Rain must not creep under the head of an outdoor robot, whose 2 mm thick walls end just above the painted roof. Inside, the walls form a rectangle of 358 × 276 mm, seen from above, with its corners cut off by 42 mm at 45°. The roof slopes by 9.4° along the 276 mm direction, and the walls follow it at a distance of about 2 mm. A collar stands on the roof inside the walls, with its outer faces 2 mm from them. The head is lowered from above and may land up to 2 mm off centre. One seal per robot, 100 a year.

The seal lies flat on a sloping roof, but the head's outline is given from above. Along the slope I therefore stretch it by 1 / cos 9.4°, or 1.4%. Without this it would be almost 4 mm short over the head's length.

It is a closed ring of 3 mm closed-cell EPDM foam, cut from sheet. The gap of about 2 mm squeezes it by a third, which also takes up the waviness of two welded parts.

The ring is 6.5 mm wide. Its inner edge reaches 1.5 mm inside the walls' inner faces and so clears the collar by 0.5 mm; the fitter lays it round the collar and needs no marks. Its outer edge lies 5 mm outside those faces, 3 mm beyond the wall. The ring itself may lie 0.5 mm off centre round the collar. If the head then lands 2 mm off the other way, about 1 mm of the wall's 2 mm edge still stands on foam at the worst place. The adhesive side goes down on the roof.

CAD program (build123d, mm):

```python
"""Head gasket."""

import math
from build123d import *

def whole(half):
    """An outline from its half at +x."""
    return [*half, *[(-p[0], *p[1:]) for p in reversed(half)]]


FOAM = 3
SHELL_LINE = [(-498, 510), (-199, 1025), (115, 1077), (498, 510)]  # the robot's shell from the side (y, z); the roof runs from the second point to the third
HEAD = (179, 138)
HEAD_CHAMFER = 42
COLLAR_PLAY = 2
CUT = Mode.SUBTRACT


def prism(corners, z0, z1, radius=0, place=Location(), mode=Mode.ADD):
    with BuildSketch(Plane(place).offset(z0)) as outline:
        with BuildLine():
            Polyline(*corners, close=True)
        make_face()
        if radius:
            fillet(outline.vertices(), radius)
    extrude(outline.sketch, amount=z1 - z0, dir=Plane(place).z_dir, mode=mode)


def normal_of(corners):
    corners = [Vector(p) for p in corners]
    return sum((a.cross(b) for a, b in zip(corners, corners[1:] + corners[:1])), Vector()).normalized()


def inset(corners, backs):
    """A flat outline with each edge moved inward by its own amount."""
    corners, up = [Vector(p) for p in corners], normal_of(corners)
    ways = [(b - a).normalized() for a, b in zip(corners, corners[1:] + corners[:1])]
    return [p + (ways[k] * backs[k - 1] - ways[k - 1] * backs[k]) / up.dot(ways[k - 1].cross(ways[k])) for k, p in enumerate(corners)]


ROOF_SLOPE = (SHELL_LINE[2][1] - SHELL_LINE[1][1]) / (SHELL_LINE[2][0] - SHELL_LINE[1][0])


def octagon(half, chamfer_size):
    """Anticlockwise from the +x end of the edge at -y; the first four corners lie at +x."""
    x, y = half
    return whole([(x - chamfer_size, -y), (x, chamfer_size - y), (x, y - chamfer_size), (x - chamfer_size, y)])


HEAD_LINE = octagon(HEAD, HEAD_CHAMFER)

stretch = math.hypot(1, ROOF_SLOPE)
with BuildPart() as gasket:
    for grow, mode in ((5, Mode.ADD), (0.5 - COLLAR_PLAY, CUT)):
        prism([(p.X, p.Y * stretch) for p in inset(HEAD_LINE, [-grow] * 8)], 0, FOAM, 3, mode=mode)

result = gasket.part
```
